This panel closes the handle end of a server power supply and carries its fan, mains inlet and lamp. Datum: x back from its outer face, y left of the middle, z up from the underside (mm).

- Outside 68 × 40.4.
- Fan 40 × 40 × 28 behind it, axis y 12.4, z 20.2; four 4 mm screws on a 32 square also hold a handle outside. They pull outward with 100 N in all.
- Fan air, 3.2 l/s, leaves here; openings 5 wide at most.
- Snap-in inlet for 0.8 sheet: cut-out 20 wide, 27.5 high, at y −20.6, z 17.5. Lamp: hole 4.5 at y −13, z 36.
- Steel channel behind: wall outsides y ±33.09, from x 1.9, but the left wall, and the floor where y > −8, start at x 30 to make room for the fan. M3 threads at z 11.2 and 29.2: left x 38, right x 10. Its floor, 0.76 thick, has a countersunk hole at x 10, y −14.
- Lid underside z 39.64 where y < −8. Its sides lie flush with this part's, from x 45 on the left and x 16 on the right.
- A catch at z 38.4–39.2 crosses this face at y −32.3 to −20, and the right side at x 5–16.
- 200,000 a year.

Most of this face is holes, yet it has to carry the handle's pull. Galvanised steel, 0.76 thick, suits the inlet's snaps and a progressive die.

- **Sides:** the left flange runs back to x 44. It closes the fan's open side and reaches the threads at x 38. The right one stops at 15.5. Both have countersunk holes.
- **Floor tab:** above the inlet at most 8.2 mm of sheet remains, less the lamp's hole, and below it 3 mm. That is too little to carry 100 N across to the right flange, so a tab 22 wide turns back along the floor. A drawn M3 collar in it takes a screw from below.
- **Grille:** two rings of slots 4.6 wide, crossed by 1.5 spokes, give about 730 mm². The outer ring leaves 1.6 of metal to the screw holes.
- **Catch:** the upper right corner is cut down to z 36.8, open at the top, so the arm can be dropped in and swing.

CAD program (FreeCAD, mm):

```python
"""Front panel."""

import FreeCAD as App
import Part
from FreeCAD import Vector

LENGTH, WIDTH, HEIGHT = 183, 68, 40.4
SHEET, BEND, CORNER = 0.76, 1, 0.4  # sheet thickness, inner bend radius, radius of punched corners
FIT = 0.15
SIDE, MIDDLE = WIDTH / 2, HEIGHT / 2
SKIRT_FRONT = 45
PANEL_SCREWS = [(x, side, MIDDLE + dz) for x, side in ((38, 1), (10, -1)) for dz in (-9, 9)]
FLOOR_SCREW, FLOOR_TAB, FLOOR_BEND = (10, -14), (15, -30.6, -8.2), 0.65  # the tab that ties the panel to the floor: length, edges, radius
COLLAR_H, SINK_D, CLEAR_D = 0.9, 4.5, 3.4  # M3 collars and countersinks
RELIEF = 1.2
FAN = 40
FAN_HOLES = 32
FAN_Y = 12.4
FAN_BAY_Y = -8
FAN_RINGS, FAN_SPOKE, FAN_CLEAR = [(8.5, 13.1), (14.3, 18.9)], 1.5, 4.3  # front grille
INLET_Y, INLET_Z, INLET_CUT = -20.6, 17.5, (20, 27.5)
LAMP_Y, LAMP_Z, LAMP_HOLE = -13, 36, 4.5
ARM_Z = 38.4
ARM_IN = -24
JOG = 1.2
WINDOW = (5, 16)  # the tooth's way through wall and cover

X, Y, Z = Vector(1, 0, 0), Vector(0, 1, 0), Vector(0, 0, 1)


def edges_along(shape, axis):
    """The straight edges parallel to an axis."""
    return [
        e for e in shape.Edges
        if isinstance(e.Curve, Part.Line) and abs(e.tangentAt(e.FirstParameter).dot(axis)) > 0.999
    ]


def nearest(edges, point):
    """The edge whose middle is nearest to a point."""
    return min(edges, key=lambda e: e.CenterOfMass.distanceToPoint(point))


def patch(y0, y1, z0, z1, radius=CORNER, length=LENGTH):
    """A rectangular punch with round corners, along the length of the case."""
    box = Part.makeBox(length, y1 - y0, z1 - z0, Vector(0, y0, z0))
    return box.makeFillet(radius, edges_along(box, X))


notch_z = ARM_Z - JOG - 0.4
(reach, low, high), root = FLOOR_TAB, 2 * SHEET + FLOOR_BEND + CORNER
short, long = WINDOW[1] - 0.5, SKIRT_FRONT - 1

outline = [
    (short, -SIDE), (0, -SIDE), (0, SIDE), (long, SIDE),
    (long, SIDE - SHEET), (SHEET, SIDE - SHEET), (SHEET, SHEET - SIDE), (short, SHEET - SIDE),
]
wire = Part.makePolygon([Vector(x, y, 0) for x, y in outline + outline[:1]])
panel = Part.Face(wire).extrude(Vector(0, 0, HEIGHT))
panel = panel.makeFillet(
    BEND + SHEET,
    [e for e in edges_along(panel, Z) if e.CenterOfMass.x < SHEET / 2],
)
panel = panel.makeFillet(
    BEND,
    [e for e in edges_along(panel, Z) if SHEET / 2 < e.CenterOfMass.x < BEND],
)
panel = panel.cut(patch(-WIDTH, FAN_BAY_Y + 0.2, HEIGHT - SHEET - FIT, 2 * HEIGHT))  # under the cover
panel = panel.cut(patch(-WIDTH, ARM_IN + 4.6, notch_z, 2 * HEIGHT))  # way for the latch
panel = panel.cut(patch(low - RELIEF, high + RELIEF, -HEIGHT, root))

# tab on the floor
tab_y = (low + high) / 2
outline = [
    (0, root), (0, SHEET), (reach, SHEET),
    (reach, 2 * SHEET), (SHEET, 2 * SHEET), (SHEET, root),
]
wire = Part.makePolygon([Vector(x, low, z) for x, z in outline + outline[:1]])
tab = Part.Face(wire).extrude(Vector(0, high - low, 0))
tab = tab.makeFillet(FLOOR_BEND, [nearest(edges_along(tab, Y), Vector(SHEET, tab_y, 2 * SHEET))])
tab = tab.makeFillet(FLOOR_BEND + SHEET, [nearest(edges_along(tab, Y), Vector(0, tab_y, SHEET))])
panel = panel.fuse(tab).removeSplitter()

# tapped M3
collar = Vector(*FLOOR_SCREW, SHEET)
panel = panel.fuse(Part.makeCylinder((3 + SHEET) / 2, SHEET + COLLAR_H, collar))
panel = panel.cut(Part.makeCylinder(3 / 2, SHEET + COLLAR_H, collar))

# the grille is drawn along its spokes, then turned by 45 degrees
spokes = Part.makeBox(SHEET, FAN, FAN_SPOKE, Vector(0, -FAN / 2, -FAN_SPOKE / 2)).fuse(
    Part.makeBox(SHEET, FAN_SPOKE, FAN, Vector(0, -FAN_SPOKE / 2, -FAN / 2))
)
for inner, outer in FAN_RINGS:
    ring = Part.makeCylinder(outer, SHEET, Vector(), X).cut(
        Part.makeCylinder(inner, SHEET, Vector(), X)
    )
    slots = ring.cut(spokes)
    slots = slots.makeFillet(1, edges_along(slots, X))
    panel = panel.cut(slots.rotated(Vector(), X, 45).translated(Vector(0, FAN_Y, MIDDLE)))

fan_holes = [
    Part.makeCylinder(FAN_CLEAR / 2, SHEET, Vector(0, FAN_Y + dy, MIDDLE + dz), X)
    for dy in (-FAN_HOLES / 2, FAN_HOLES / 2)
    for dz in (-FAN_HOLES / 2, FAN_HOLES / 2)
]
inlet = patch(
    INLET_Y - INLET_CUT[0] / 2, INLET_Y + INLET_CUT[0] / 2,
    INLET_Z - INLET_CUT[1] / 2, INLET_Z + INLET_CUT[1] / 2,
    radius=2, length=SHEET,
)
lamp = Part.makeCylinder(LAMP_HOLE / 2, SHEET, Vector(0, LAMP_Y, LAMP_Z), X)
for hole in fan_holes + [inlet, lamp]:
    panel = panel.cut(hole)

for x, side, z in PANEL_SCREWS:
    head, inward = Vector(x, side * SIDE, z), Vector(0, -side, 0)
    panel = panel.cut(Part.makeCylinder(CLEAR_D / 2, SHEET, head, inward))
    panel = panel.cut(
        Part.makeCone(SINK_D / 2, CLEAR_D / 2, (SINK_D - CLEAR_D) / 2, head, inward)
    )

result = panel.removeSplitter()
Part.show(result)
```
